- Job: the driven one of two links that carry a heavy robot's arm. It passes on the shoulder drive's torque, and alone takes the arm's twist, at most 21 kN m.
- Datum: shoulder axis and the arm's middle plane, in mm.
- Shoulder reducer: face 168 right of the plane, spigot 200, 24 M16 on a 280 circle.
- Elbow reducer: 1,300 up, face 148 right, spigot 160, 24 M12 on 224. Both sets of screws go in from outside.
- Balancing cylinder: its rod eye, 48 wide, swings on a pin 230 behind the shoulder axis and 295 right of the plane. It pulls up to 120 kN.
- The arm's rear end reaches 223 right of the plane and swings past the shank.
- Shoulder stops: the link swings 110° forward and 40° back from upright. Just past each end a buffer on the column, 48 across, meets a lug on the link, 130 right of the plane and 280 (front) or 288 (rear) from the shoulder axis.
- Cables run up the link; a 55 conduit brings them in at its foot and takes them on at its head. A cable duct meets it 415 up, 165 right, with four M8 on 90 x 60.
- A tool supply is clamped to its outer side 470, 800 and 900 up, each time with two M10, 84 apart.
- Need: 600 a year.

Twist decides the section. A closed box is far stiffer than an open rib, so the shank is a hollow casting in ductile iron with 13 mm walls, moulded on edge with a core that is carried by those of the two hubs. At 1,100 mm up the box encloses only about 30,000 mm², so 21 kN m gives 21,000,000 / (2 x 30,000 x 13) = 27 MPa.

Each end has a cup in its outer side, so that the reducer's screws can be reached. The cups would cut the box open. Their walls, 25 mm thick, close it again but for a window for the conduit; the corners of these windows are the places to test.

The shank bows outward to let the arm's rear end pass.

The cylinder's pin is held in two ears with a 58 mm slot between them, so it isn't a cantilever. A web runs from the inner ear into the hub to carry the pull.

CAD program (CadQuery, mm):

```python
"""Right link."""

import math
import cadquery as cq

LINK_LENGTH = 1300
STOCK = 4  # left on cast faces that are machined
DRAFT = math.tan(math.radians(2))
EASY = 0.02
LEAD = 1  # lead-in chamfer
POINTED = 25  # larger drills leave a flat floor
PITCH = {3: 0.5, 4: 0.7, 5: 0.8, 6: 1, 8: 1.25, 10: 1.5, 12: 1.75, 14: 1.5, 16: 2, 18: 1.5, 22: 1.5, 36: 2, 95: 2}
CLEAR = {3: 3.4, 4: 4.5, 6: 6.6, 8: 9, 10: 11, 12: 13.5, 16: 17.5}
TAP_DRILL = {3: 2.5, 4: 3.3, 5: 4.2, 6: 5, 8: 6.8, 10: 8.5, 12: 10.2, 14: 12.5, 16: 14, 18: 16.5, 22: 20.5, 36: 34}
WAYS = {"+X": (1, 0, 0), "-X": (-1, 0, 0), "+Y": (0, 1, 0), "-Y": (0, -1, 0), "+Z": (0, 0, 1), "-Z": (0, 0, -1)}


def on(way, x=0, y=0, z=0):
    """The plane at a point that looks along an axis, or at an angle from +x toward +z."""
    if way in WAYS:
        return cq.Plane((x, y, z), (0, 1, 0) if "X" in way else (1, 0, 0), WAYS[way])
    return cq.Plane((x, y, z), (0, 1, 0), (math.cos(math.radians(way)), 0, math.sin(math.radians(way))))


def offset(at, distance):
    """The plane moved along its normal."""
    return cq.Plane(at.origin + at.zDir * distance, at.xDir, at.zDir)


def polar(radius, angle, x=0, y=0):
    return x + radius * math.cos(math.radians(angle)), y + radius * math.sin(math.radians(angle))


def circle_of(count, radius, half_step=False):
    return [polar(radius, (k + half_step / 2) * 360 / count) for k in range(count)]


def four(x, y):
    return [(x, y), (-x, y), (-x, -y), (x, -y)]


def side(y):
    """The plane across y, drawn in x and z."""
    return cq.Plane((0, y, 0), (1, 0, 0), (0, -1, 0))


def outline(corners, at, fair=False):
    """A closed wire through corners (u, v) or (u, v, radius); fair: with cubic curves in place of its arcs."""
    points, path = [cq.Vector(*c[:2]) for c in corners], cq.Workplane(at)
    for k, here in enumerate(points):
        step = path.lineTo if k else path.moveTo
        if len(corners[k]) < 3 or not corners[k][2]:
            path = step(here.x, here.y)
            continue
        back, ahead = points[k - 1] - here, points[(k + 1) % len(points)] - here
        half = back.getAngle(ahead) / 2
        run = min(corners[k][2] / math.tan(half), 0.48 * back.Length, 0.48 * ahead.Length)
        radius = run * math.tan(half)
        back, ahead = back.normalized(), ahead.normalized()
        start, end = here + back * run, here + ahead * run
        path = step(start.x, start.y)
        if fair:
            handle = 4 / 3 * radius * math.tan((math.pi - 2 * half) / 4)
            path = path.bezier([start, start - back * handle, end - ahead * handle, end])
        else:
            path = path.threePointArc(here + (back + ahead).normalized() * (radius * (1 / math.sin(half) - 1)), end)
    return path.close()


def faired(corners, at):
    """An outline for a long loft, with cubic curves in place of its arcs."""
    return outline(corners, at, fair=True)


def oblong(length, width, radius=0, x=0, y=0):
    return [(x + u, y + v, radius) for u, v in four(length / 2, width / 2)]


def even(rows, count):
    """Rows at even steps, on curves that pass through the given ones and never overshoot them."""
    steps = [math.hypot(b[0] - a[0], b[1] - a[1]) for a, b in zip(rows, rows[1:])]
    rates = [[(v - u) / h for u, v in zip(a, b)] for a, b, h in zip(rows, rows[1:], steps)]
    slopes = [rates[0], *([2 * p * q / (p + q) if p * q > 0 else 0 for p, q in zip(a, b)] for a, b in zip(rates, rates[1:])), rates[-1]]
    out = []
    for i in range(count):
        s, k = i * sum(steps) / (count - 1), 0
        while k < len(steps) - 1 and s > steps[k]:
            s, k = s - steps[k], k + 1
        t, h = s / steps[k], steps[k]
        out.append([(1 + 2 * t) * (1 - t) ** 2 * a + t * (1 - t) ** 2 * h * p + t * t * (3 - 2 * t) * b + t * t * (t - 1) * h * q for a, b, p, q in zip(rows[k], rows[k + 1], slopes[k], slopes[k + 1])])
    return out


def loft(sections, ruled=False):
    return cq.Workplane(obj=cq.Solid.makeLoft([section.val() for section in sections], ruled).clean())


def turn(profile, at):
    """Revolves corners (radius, height) about the plane's normal."""
    seam = (at.xDir * -0.6 - at.yDir * 0.8).normalized()
    return outline(profile, cq.Plane(at.origin, seam, seam.cross(at.zDir))).revolve(360, (0, 0), (0, 1))


def slab(corners, at, depth):
    return outline(corners, at).extrude(depth)


def boss(at, length, width, depth, radius=8, slope=DRAFT):
    """A drafted pad whose top lies in the plane."""
    grow = depth * slope
    return loft([outline(oblong(length + 2 * grow, width + 2 * grow, radius + grow), offset(at, -depth)), outline(oblong(length, width, radius), at)], ruled=True)


def ring(inner, outer, low, high, edge=0.5):
    """The profile of a ring or disc with broken edges."""
    rim = [(outer - edge, low), (outer, low + edge), (outer, high - edge), (outer - edge, high)]
    return rim + ([(inner + edge, high), (inner, high - edge), (inner, low + edge), (inner + edge, low)] if inner else [(0, high), (0, low)])


def cutters(profile, at, spots=((0, 0),)):
    """The solids that one turned feature takes away."""
    tool = outline(profile, side(0)).revolve(360, (0, 0), (0, 1)).val()
    return [tool.moved(cq.Location(at) * cq.Location((x, y, 0))) for x, y in spots]


def land(at, inner, outer, stock=STOCK):
    """A machined ring face."""
    return cutters([(inner, 0), (outer, 0), (outer, stock + 1), (inner, stock + 1)], at)


def pad(at, length, width, stock=STOCK):
    """A machined flat."""
    return [slab(oblong(length, width), at, stock + 1).val()]


def bore(at, radius, depth, lead=LEAD):
    """From its mouth inward."""
    mouth = [(radius, -lead), (radius + lead, 0)] if lead else []
    return cutters([(0, -depth), (radius, -depth), *mouth, (radius + lead, 1), (0, 1)], at)


def drilled(d, depth, kind):
    """Diameter and depth of the drill that goes first."""
    if "tap" in kind:
        return TAP_DRILL[d], depth + (3 * PITCH[d] if kind == "tap" else 1)
    return d, depth + (kind == "drill")


def holes(at, spots, d, depth, kind="drill"):
    """Kinds: drill, jig (118 degree point), spot (flat floor), tap, tap through."""
    if kind == "spot":
        return cutters([(0, -depth), (d / 2, -depth), (d / 2, 2), (0, 2)], at, spots)
    drill, deep = drilled(d, depth, kind)
    wall = [(drill / 2, -depth), (d / 2, -depth)] if drill != d else []
    point = drill / 2 * math.tan(math.radians(31 if kind == "jig" else 20 * (drill <= POINTED)))
    return cutters([(0, -deep - point), (drill / 2, -deep), *wall, (d / 2, 2), (0, 2)], at, spots)


def overlap(a, b):
    """Whether two bounding boxes meet."""
    return a.xmin <= b.xmax and b.xmin <= a.xmax and a.ymin <= b.ymax and b.ymin <= a.ymax and a.zmin <= b.zmax and b.zmin <= a.zmax


def machine(body, cuts):
    """Cuts the features in their order; those that lie apart are cut together."""
    tools = []
    for cut in cuts.values():
        for tool in cut:
            box = tool.BoundingBox()
            tools.append((tool, box, max((rank + 1 for _, other, rank in tools if overlap(box, other)), default=0)))
    for k in sorted({rank for *_, rank in tools}):
        body = body.cut(cq.Workplane().newObject([tool for tool, _, rank in tools if rank == k]), clean=False)
    return body


BALANCER_Y = -295
CLAMP_SCREWS = [(-42, 0), (42, 0)]
STOP_LUG_FACE = 105


def bow(z):
    """How far the shank's middle lies behind the line between the axes, as a negative x."""
    return -round(LINK_BOW * max(math.sin(math.pi * z / LINK_LENGTH), 0), 1)


HUB_R, HEAD_R, HUB_FACE, HEAD_FACE, LINK_WALL, LINK_BOW = 206, 168, 168, 148, 13, 26
LINK_ROWS = [  # height, half width, inner face, outer face, the outer bevel's width and depth
    *[(*polar(HUB_R, angle), 182, outer, 12, 16) for angle, outer in ((168, 250), (150, 252), (130, 257), (110, 268))],
    (0, HUB_R, 182, 290, 14, 22), (90, 198, 183, 358, 30, 66), (180, 180, 190, 412, 44, 98), (370, 152, 222, 434, 46, 92), (550, 143, 242, 436, 48, 86),
    (780, 138, 247, 418, 50, 78), (950, 136, 245, 390, 44, 62), (1100, 146, 232, 356, 32, 46), (1210, 162, 214, 325, 20, 30),
    *[(*polar(HEAD_R, angle, LINK_LENGTH), 204, outer, 10, 14) for angle, outer in ((90, 298), (70, 284), (50, 274), (30, 268), (12, 266))]]
PARTING = -20  # of the links' moulds
CUP_R, CUP_FLOOR, TOP_CUP_R, TOP_CUP_FLOOR = 163, 203, 132, 180
CUP_WALL, CUP_WINDOWS = 25, [(150, 124, 36, -326, -130), (130, 80, 26, -298, 170)]  # width, height, corner, middle, and reach from the holder
CRANK, EAR_FACE = 230, 368
EYE_SLOT, CRANK_PIN_R, CRANK_STEP_R, CRANK_RING_SEAT = (26, 32), 25, 29, 27.5  # from the rod inward and outward; the pin's radii; from the rod inward
EAR_ROWS = [(-68, 16, -230, 372), (-55, 43, -230, 372), (-30, 63, -230, 372), (0, 70, -230, 372), (60, 74, -208, 376), (130, 80, -160, 398), (200, 70, -125, 412), (300, 50, -85, 416)]  # height, half width, middle, outer face
EAR_WEB = [(-130, 45, -110, 246), (-30, 45, -221, 282)]  # the same, of the web that runs from the inner ear down into the hub
A2_CARRIER_SCREWS, A3_CARRIER_SCREWS = circle_of(24, 140), circle_of(24, 112)
PIN_SCREWS = circle_of(4, 40, True)
JACK_SCREWS = circle_of(4, 60, True)  # push the link off the reducers' pilots
CROSS_HIGH, CROSS_FACE, CROSS_SCREWS = 415, 165, four(45, 30)
DRESS_PADS = [(240, 430), (470, 444), (800, 424), (900, 407), (1050, 377)]  # height, face
HOLDERS = [on("+Y", bow(z), y, z) for (z, _), y in zip(DRESS_PADS[::4], (-385, -340))]
CROSS_WAY = (52, 72, 10)  # width, height, corner

RIGHT_LINK_CUTS = {
    "hub face": land(on("+Y", 0, -HUB_FACE), 0, HUB_R),
    "head face": land(on("+Y", 0, -HEAD_FACE, LINK_LENGTH), 0, HEAD_R),
    "cross member pad": pad(on("+Y", 0, -CROSS_FACE, CROSS_HIGH), 130, 110),
    "cross member screws": holes(on("+Y", 0, -CROSS_FACE, CROSS_HIGH), CROSS_SCREWS, 8, 16, "tap"),
    "A2 pilot": bore(on("+Y", 0, -HUB_FACE), 100 + EASY, 10),
    "A3 pilot": bore(on("+Y", 0, -HEAD_FACE, LINK_LENGTH), 80 + EASY, 10),
    "A2 carrier screws": holes(on("+Y", 0, -HUB_FACE), A2_CARRIER_SCREWS, CLEAR[16], CUP_FLOOR - HUB_FACE + 2),
    "A3 carrier screws": holes(on("+Y", 0, -HEAD_FACE, LINK_LENGTH), A3_CARRIER_SCREWS, CLEAR[12], TOP_CUP_FLOOR - HEAD_FACE + 2),
    "A2 screw seats": holes(on("-Y", 0, -CUP_FLOOR - 2), A2_CARRIER_SCREWS, 26, 2, "spot"),
    "A3 screw seats": holes(on("-Y", 0, -TOP_CUP_FLOOR - 2, LINK_LENGTH), A3_CARRIER_SCREWS, 20, 2, "spot"),
    **{f"{axis} {name}": cut for axis, face in (("A2", on("+Y", 0, STOCK - HUB_FACE)), ("A3", on("+Y", 0, STOCK - HEAD_FACE, LINK_LENGTH))) for name, cut in {
        "jack reliefs": holes(face, JACK_SCREWS, 20, 21, "jig"), "jack threads": holes(offset(face, -21), JACK_SCREWS, 10, 20, "tap through")}.items()},
    "pin seat": land(on("-Y", -CRANK, -EAR_FACE), 0, 52, 10),
    "pin bore": bore(on("-Y", -CRANK, -EAR_FACE), CRANK_PIN_R + EASY / 2, 130, 0),
    "pin step": bore(on("-Y", -CRANK, -EAR_FACE), CRANK_STEP_R + EASY / 2, EAR_FACE + BALANCER_Y + CRANK_RING_SEAT),
    "pin screws": holes(on("-Y", -CRANK, -EAR_FACE), PIN_SCREWS, 8, 16, "tap"),
    **{f"holder screws {z}": holes(on("-Y", bow(z), -y, z), CLAMP_SCREWS, CLEAR[8], 46) for z, y in DRESS_PADS[::4]},
    **{f"tool supply threads {z}": holes(on("-Y", bow(z), -y, z), CLAMP_SCREWS, 10, 26, "tap") for z, y in DRESS_PADS[1:4]},
}


def link_section(inset, z, half, inner, outer, bevel, deep):
    half, inner, outer = half - inset, inner + inset, outer - inset * 1.1
    flank = [(half, inner, 26 - inset), (half, outer - deep + inset / 2, 60), (half - bevel + inset / 4, outer, 24 - inset)]
    crown = max(PARTING, 2 * bow(z)) - bow(z)
    corners = [(crown, inner - half * DRAFT, 120), *flank, (crown, outer + (half - bevel) * DRAFT, 120), *[(-x, y, r) for x, y, r in flank[::-1]]]
    return faired([(x + bow(z), -y, r) for x, y, r in corners], on("+Z", z=z))


def link_blank():
    part = (
        turn(ring(0, HUB_R - 7, HUB_FACE - STOCK, 225), on("-Y"))
        .union(turn(ring(0, HEAD_R - 6, HEAD_FACE - STOCK, 245), on("-Y", z=LINK_LENGTH)))
        .union(boss(on("+Y", 0, STOCK - CROSS_FACE, CROSS_HIGH), 116, 96, 80, 10, 0.12))
        .union(boss(on("+Y", 0, -213, CROSS_HIGH), 126, 106, 24, 15, 0.8))  # its blend into the shank
    )
    part = part.union(loft([
        outline([(*polar(252, 65), 4), (*polar(rim, 65), 8), (*polar(rim + 10, 82), 30), (*polar(rim, 96), 8), (*polar(252, 96), 4), (*polar(256, 82), 30)], side(-y))
        for y, rim in ((STOP_LUG_FACE, 304), (STOP_LUG_FACE + 120, 336))], ruled=True))  # the A2 stop lug, a wedge
    part = part.union(boss(offset(on(-31, 0, -228), HUB_R + 16), 36, 36, 30, 5, 0.1))  # locating bosses
    part = part.union(boss(offset(on(-8, 0, -228, LINK_LENGTH), HEAD_R + 26), 50, 44, 44, 8, 0.2))
    for z, y in DRESS_PADS:
        part = part.union(loft([
            outline([(-y - bulge, z - wide), (-y - bulge, z + wide), (22 - y, z + wide + 16), (22 - y, z - wide - 16)], on("+X", x))
            for x, bulge, wide in ((bow(z) - 56, -0.6, 11), (PARTING, 0.3, 13), (bow(z) + 56, -0.6, 11))], ruled=True))
    return (
        part
        .union(loft([faired(oblong(2 * half, face - 300, 16, x, -(face + 300) / 2), on("+Z", z=z)) for z, half, x, face in even(EAR_ROWS, 16)]))
        .union(turn([(0, 190), (48, 190, 10), (52, 290), (0, 290)], on("-Y", -CRANK)))
        .union(loft([outline(oblong(2 * half, face - 192, 12, x, -(face + 192) / 2), on("+Z", z=z)) for z, half, x, face in EAR_WEB], ruled=True))
        .union(loft([link_section(0, *row) for row in even(LINK_ROWS, 36)]))
    )


def scoop(z, radius, floor, rise, reach):
    """A cup in a hub's outer side, which runs out toward the middle of the link."""
    ends = [(floor, radius, 0), (floor + rise, radius + 2, 0), (470, radius + 8, reach)]
    return loft([cq.Workplane(cq.Plane((0, -y, z + shift), (0, 0, -math.copysign(1, reach)), (0, -1, 0))).circle(r) for y, r, shift in ends], ruled=True)


def link_room():
    part = (
        loft([link_section(LINK_WALL, *row) for row in even(LINK_ROWS, 36) if 100 < row[0] < 1220])
        .cut(turn(ring(0, HUB_R - 14, 100, 245), on("-Y")))
        .cut(turn(ring(0, HEAD_R - 12, 100, 256), on("-Y", z=LINK_LENGTH)))
        .union(slab(oblong(*CROSS_WAY, 0, CROSS_HIGH), side(20 - CROSS_FACE), 120))
        .cut(scoop(0, CUP_R + CUP_WALL, CUP_FLOOR + 2, 60, 4))
        .cut(scoop(LINK_LENGTH, TOP_CUP_R + CUP_WALL, TOP_CUP_FLOOR + 2, 80, -120))
        .union(scoop(0, CUP_R, CUP_FLOOR + 2, 60, 4))
        .union(scoop(LINK_LENGTH, TOP_CUP_R, TOP_CUP_FLOOR + 2, 80, -120))
    )
    for at, (*window, y, reach) in zip(HOLDERS, CUP_WINDOWS):
        part = part.union(slab(oblong(*window, at.origin.x, y), on("+Z", z=at.origin.z), reach))
    part = part.union(turn(ring(0, 21, 170, 400), on("-Y", -CRANK)))
    for at in HOLDERS:
        part = part.cut(boss(at, 108, 36, 50))
    return part


def eye_slot():
    """The gap in the right link's crank, in which the counterbalance's rod eye swings."""
    return slab([(-CRANK + 58, 45, 40), (-CRANK + 10, 150), (-CRANK - 90, 150), (-CRANK - 90, -110), (-CRANK + 100, -110), (-CRANK + 100, -30), (-CRANK + 58, -30, 4)], side(BALANCER_Y + EYE_SLOT[0]), sum(EYE_SLOT))


blank = link_blank()
room = link_room().add(eye_slot())

result = machine(blank.cut(room, clean=False), RIGHT_LINK_CUTS)
```
